A vacuum gripper's works stand between two metal end plates held apart by posts, and need a light cover that takes no load. Heights start at the rear plate's shoulder; the front plate's shoulder is at 102.6 mm. The rear spigot is 82 mm across and 7.3 mm long under an 86 mm rim, the front one 84 mm and 5.3 mm under an 88 mm rim. A display of 46 × 12 × 6 mm shows on top at 62.3 mm height, its face 49 mm from the axis. An M3 thread in the rear plate, at the bottom and 4.3 mm up, can stop the cover from turning. The pump inside takes 8 W and blows out 10 l/min. Surroundings are a dry packing hall, with people's hands close by. Make 3,000 a year.

The display must sit 49 mm from the axis while both ends are only 43 and 44 mm in radius. So the cover bulges in the middle, and inside it is wider there than at either mouth. An injection mould's core would be trapped; a blown ABS shell has no core.

The wall is 2.5 mm, thinning to about 2.3 mm over the bulge where the plastic stretches most. Blowing does not hold a fit, so both ends are milled afterwards, to 82.4 and 84.4 mm. That gives 0.2 mm of play on each spigot and leaves a 1.8 mm wall. The length is 102 mm, 0.3 mm short at each end, so the posts and not the shell set the distance.

The display's window is cut 0.15 mm larger all round. Underneath, four slots of 24 × 2.5 mm let the pump's air out at about 0.7 m/s. A hole for one M3 screw fixes the shell.

The model, in build123d:

```python
"""Gripper shell. z runs from rear to front, with the rear plate's shoulder at z = 37.7; y points to the top."""

import math
from collections import namedtuple
from build123d import *

Thread = namedtuple("Thread", "pitch core clear head key sink sunk")
METRIC = {2: Thread(0.4, 1.6, 2.4, 3.8, 1.5, 4.4, 2.3), 2.5: Thread(0.45, 2.05, 2.9, 4.5, 2, 5, 2.8), 3: Thread(0.5, 2.5, 3.4, 5.5, 2.5, 6, 3.3), 4: Thread(0.7, 3.3, 4.5, 7, 3, 8, 4.4),
          5: Thread(0.8, 4.2, 5.5, 8.5, 4, 9.5, 5.4), 6: Thread(1, 5, 6.6, 10, 5, 11, 6.5), 8: Thread(1.25, 6.8, 9, 13, 6, 15, 8.6)}
GRIPPER_R = 43
SHELL_Z = 38
BACK_TOP = 45
SHELL_ROWS = ((SHELL_Z, 43, 43, 2), (55, 44, 45, 2.4), (72, 45, 48, 3.3), (89, 45, 49, 4), (106, 45, 49, 4), (123, 45, 48, 3.2), (140, 44, 44, 2))  # z, half width, top, fullness
SHELL_WALL = 2.5
SHELL_SEAT = 1.8
SHELL_SCREW_Z = 42
VENTS = (70, 76, 82, 88)
VENT = (24, 2.5)
DISPLAY, DISPLAY_Z, DISPLAY_CORNER, DISPLAY_PLAY = (46, 12, 6), 100, 1.5, 0.15
FRONT_Z, FRONT_R = SHELL_ROWS[-1][:2]
FRONT_FOOT = 135
FLIP = Rot(180, 0, 0)
DOWN = (Align.CENTER, Align.CENTER, Align.MAX)


def polar(radius, angle):
    return radius * math.cos(math.radians(angle)), radius * math.sin(math.radians(angle))


def radial(radius, angle, z):
    """A place on the side of a round piece, with z pointing outward."""
    return Rot(0, 0, angle) * Pos(radius, 0, z) * Rot(0, 90, 0)


def closed_curve(points):
    return Wire([Edge.make_spline(points, periodic=True, parameters=list(range(len(points) + 1)))])


def drilled(places, d, depth):
    with Locations(*places):
        Cylinder(d / 2, depth, align=DOWN, mode=Mode.SUBTRACT)


DISPLAY_AT = Pos(0, SHELL_ROWS[3][2], DISPLAY_Z) * Rot(-90, 0, 0)
SHELL_SCREW_AT = radial(GRIPPER_R + 0.25, 270, SHELL_SCREW_Z)  # keeps the shell from turning


def shell_section(z, half, top, fullness, wall):
    """Round below, and fuller above, where the display sits."""
    points = []
    for step in range(36):
        cos, sin = polar(1, 270 + 10 * step)
        height, power = (top - wall, fullness) if sin > 0 else (half - wall, 2)
        radius = (abs(cos / (half - wall)) ** power + abs(sin / height) ** power) ** (-1 / power)
        points.append(Vector(radius * cos, radius * sin, z))
    return Face(closed_curve(points))


SHELL_SEATS = ((Pos(0, 0, SHELL_Z) * FLIP, GRIPPER_R - SHELL_SEAT, 2 * (BACK_TOP - SHELL_Z)), (Pos(0, 0, FRONT_Z), FRONT_R - SHELL_SEAT, FRONT_Z + 0.5 - FRONT_FOOT))

with BuildPart() as shell:
    loft([shell_section(*row, 0) for row in SHELL_ROWS])
    loft([shell_section(*row, SHELL_WALL * row[1] / row[2]) for row in SHELL_ROWS], mode=Mode.SUBTRACT)  # blown, so thinner at the hump
    for mouth, radius, depth in SHELL_SEATS:  # both ends are milled to fit their spigots
        drilled([mouth * Pos(0, 0, 1)], 2 * radius, depth + 1)
    with BuildSketch(Plane(DISPLAY_AT)):
        RectangleRounded(DISPLAY[0] + 2 * DISPLAY_PLAY, DISPLAY[1] + 2 * DISPLAY_PLAY, DISPLAY_CORNER)
    extrude(amount=DISPLAY[2], both=True, mode=Mode.SUBTRACT)
    with BuildSketch(Plane.XZ.offset(GRIPPER_R)):  # the pump's air leaves here
        with Locations(*[(0, z) for z in VENTS]):
            SlotOverall(*VENT)
    extrude(amount=6, both=True, mode=Mode.SUBTRACT)
    drilled([SHELL_SCREW_AT * Pos(0, 0, 1)], METRIC[3].clear, 6)

result = shell.part
```
